Design the top of a mobile robot's base, which also carries the cabinet and arm above.

Origin at the centre, x lengthwise. The base is 890 × 620 mm. Scanners need two corners free: beyond x = 325, y = 195, and the same turned by 180°. Rails under the edge have M8 threads at y = −292 (x = −275, −120, 120, 361) and at x = 424 (y = ±110), and again turned by 180°.

The cabinet stands on four 30 mm spacers at x = ±344, y = ±140, screwed from below with M8. With the arm stretched out, one spacer presses with 1,000 N and another lifts with 400 N. A 2 mm steel skirt, 78 mm high, is joined to your part along x = ±365. Cables pass in a 50 mm way at x = −290, y = 0.

Weight matters. 20 a year.

The spacers load the part close to its ends, and the skirt runs only about 20 mm from them. So I let plate and skirt work as one beam and keep the plate to 4 mm S235, laser-cut flat.

The end rails' screws lie 80 mm outside the spacers and take load straight into the base, while the skirt spreads it along the plate. Beside a scanner's corner there is no side rail to help, so the bending there under 1,000 N is to be tested.

The middle carries nothing, so a 440 × 400 mm opening with 30 mm corners takes out 5.5 kg. It stays 45 mm clear of the cable hole.

Two corners are notched for the scanners. All sixteen screw holes are 9 mm, which lets the M8 screws find rails that have moved a little in welding. The lid is powder-coated once the skirt is on.

CAD program (OpenSCAD, mm):

```openscad
// Base lid.

$fn = 96;

BASE_L = 890;
BASE_W = 620;
PLATE = 4;
NOTCH_X = 325;
NOTCH_Y = 195;
CORNER = 4;
SIDE_SCREWS = [-275, -120, 120, 361];
SIDE_SCREW_Y = 292;
END_SCREWS = [-110, 110];
END_SCREW_X = 424;
SPACER_X = 344;
SPACER_Y = 140;
TRUNK_X = -290;  // cable way from base to cabinet
TRUNK_D = 50;
LID_OPENING = [440, 400];
LID_OPENING_R = 30;
CLEAR = 9;  // M8 clearance
eps = 0.01;

module rectangle(w, h, corner) {
    offset(r = corner)
        square([w - 2 * corner, h - 2 * corner], center = true);
}

module outline() {
    difference() {
        rectangle(BASE_L, BASE_W, CORNER);

        // Notches in two opposite corners
        for (a = [0, 180])
            rotate(a)
                translate([BASE_L / 2, BASE_W / 2])
                    rectangle(BASE_L - 2 * NOTCH_X, BASE_W - 2 * NOTCH_Y, CORNER);
    }
}

module lid_screws() {
    for (a = [0, 180])
        rotate(a) {
            for (x = SIDE_SCREWS)
                translate([x, -SIDE_SCREW_Y, 0]) children();
            for (y = END_SCREWS)
                translate([END_SCREW_X, y, 0]) children();
        }
}

module spacers() {
    for (x = [-SPACER_X, SPACER_X], y = [-SPACER_Y, SPACER_Y])
        translate([x, y, 0]) children();
}

// Round opening, down through the plate
module opening(d) {
    translate([0, 0, -PLATE - eps])
        cylinder(d = d, h = PLATE + 2 * eps);
}

difference() {
    translate([0, 0, -PLATE])
        linear_extrude(PLATE)
            outline();

    translate([0, 0, -PLATE - eps])
        linear_extrude(PLATE + 2 * eps)
            rectangle(LID_OPENING[0], LID_OPENING[1], LID_OPENING_R);

    lid_screws() opening(CLEAR);
    spacers() opening(CLEAR);
    translate([TRUNK_X, 0, 0]) opening(TRUNK_D);
}
```
